You're designing the plain bar of a parallel-link lifting arm, the lower of two. It keeps the tool upright and has no cylinder attached.

Its pivot pins are 1385 mm apart. At each end two fork plates carry the pin; their inner faces are 80 mm apart, and they reach from the pin 104 mm along the bar. Between them, round the pin, sits a fixed boss of 42 mm diameter. A 4 mm cap closes the bar's end toward the pin. The bar carries up to 5 kN of compression, and about 415 N m of twist when the load is out to one side. Indoor use, painted, 40 a year.

Compression alone would allow a slim bar; the twist asks for a closed section. I use 80 x 50 x 3 rectangular tube in S355, sawn square. The 80 mm width fits straight between the fork plates, so they weld flat on its sides.

Twist gives 415 N m / (2 x 77 x 47 x 3 mm3) = 19 MPa. Euler's formula gives more than 300 kN for buckling over 1385 mm, but the steel yields before that: 721 mm2 x 355 MPa = 256 kN at the most. Either way 5 kN is no concern. The tube weighs about 7.3 kg, all of which the operator swings about.

The length is 1295 mm: each end stops 45 mm short of its pin. With the cap on, 20 mm remain to the boss, while 59 mm of tube still lie between the forks for welding. There are no holes.

The part in OpenSCAD (millimetres):

```openscad
// Lower link.

$fn = 96;

LINK_L = 1385;
LINK_W = 80;
LINK_H = 50;
LINK_WALL = 3;
LINK_SHORT = 45;  // the tube ends short of each pin

LINK_TUBE_L = LINK_L - 2 * LINK_SHORT;

module rounded_rectangle(w, h, r) {
    offset(r = r)
        square([w - 2 * r, h - 2 * r], center = true);
}

module box_section(w, h, wall) {
    difference() {
        rounded_rectangle(w, h, 2 * wall);
        rounded_rectangle(w - 2 * wall, h - 2 * wall, wall);
    }
}

linear_extrude(height = LINK_TUBE_L)
    box_section(LINK_W, LINK_H, LINK_WALL);
```
